Needed: one plate that carries the motor behind a strain-wave gear in a manipulator's upper arm.

Datum: the rear face of the gear's fixed ring, and the arm's axis.
- The fixed ring is 110 mm across and lies in a 110 mm bore, which the plate shares. Eight M5 screws on a 100 mm circle, the first at 22.5°, pass plate and ring from behind and clamp the gear.
- A sensor lead of 2 mm passes at 50 mm radius, at 180°.
- The motor is 88 mm across, with a 36 mm spigot 3 mm long and four M4 threads on a 66 mm circle, the first at 0°. With its brake it weighs 1.6 kg and reacts 2.5 N m.
- In front of the datum, at the M4 circle, the gear's rotor turns 3 mm away.
- The space is closed and greased.

Motor and gear must share one axis, so both fits are turned on one ring of 6061: 109.95 mm outside for the arm's bore, and 36 mm inside for the motor's spigot. It is turned from bar and drilled on the mill.

The plate is 8 mm thick. That gives the 3 mm spigot its full length, and lets the eight clamping screws bear on solid metal instead of the gear ring. Their 8.5 mm heads pass the 88 mm motor with 1.75 mm to spare.

The motor's screws go in from the gear side, where the rotor is only 3 mm away. A 4 mm cap head would touch it, so these holes are countersunk and the heads lie flush. The motor's 2.5 N m is small for four M4 at 33 mm radius. One 3.4 mm hole passes the sensor lead.

The part in FreeCAD (millimetres):

```python
"""Right motor plate."""

import FreeCAD as App
import Part
from FreeCAD import Vector
from math import cos, radians, sin

# screw size: clearance hole, countersunk head
METRIC = {4: (4.5, 8.96), 5: (5.5, 11.2)}
SLIP = 0.05
# count, circle, first angle, screw size
GEAR_D = 110
GEAR_BOLTS = (8, 100, 22.5, 5)
LEAD_HOLE = 3.4
PLATE_T = 8
MOTOR_PILOT = 36
MOTOR_BOLTS = (4, 66, 0, 4)
Z = Vector(0, 0, 1)


def polar(r, angle):
    return r * cos(radians(angle)), r * sin(radians(angle))


def ring(bolts, z=0):
    """The centres of a bolt circle about Z."""
    count, circle, first, m = bolts
    return [Vector(*polar(circle / 2, first + 360 * k / count), z) for k in range(count)]


def sleeve(bore, d, z0, z1, edge=0.5):
    """A turned ring; its corners get a lead-in chamfer."""
    r0, r1 = bore / 2, d / 2
    corners = [(r0 + edge, z0), (r1 - edge, z0), (r1, z0 + edge), (r1, z1 - edge),
               (r1 - edge, z1), (r0 + edge, z1), (r0, z1 - edge), (r0, z0 + edge)]
    points = [Vector(x, 0, z) for x, z in corners]
    section = Part.Face(Part.makePolygon(points + points[:1]))
    return section.revolve(Vector(0, 0, 0), Z, 360)


def drill(body, spots, way, d, depth):
    return body.cut([Part.makeCylinder(d / 2, depth, p, way) for p in spots])


def countersink(body, spots, way, m, depth):
    hole, head = METRIC[m]
    body = drill(body, spots, way, hole, depth)
    return body.cut([Part.makeCone(head / 2, hole / 2, (head - hole) / 2, p, way) for p in spots])


def lead_spot(z):
    return [Vector(-GEAR_BOLTS[1] / 2, 0, z)]


def stack_holes(body, z0, z1):
    """Holes for the long screws of a strain wave set, and for the potentiometer's lead."""
    clear = METRIC[GEAR_BOLTS[3]][0]
    body = drill(body, ring(GEAR_BOLTS, z0), Z, clear, z1 - z0)
    return drill(body, lead_spot(z0), Z, LEAD_HOLE, z1 - z0)


def roll_motor_holes(body):
    body = stack_holes(body, -PLATE_T, 0)
    return countersink(body, ring(MOTOR_BOLTS), -Z, MOTOR_BOLTS[3], PLATE_T)


plate = sleeve(MOTOR_PILOT, GEAR_D - SLIP, -PLATE_T, 0)
plate = roll_motor_holes(plate)

result = plate.removeSplitter()
Part.show(result)
```
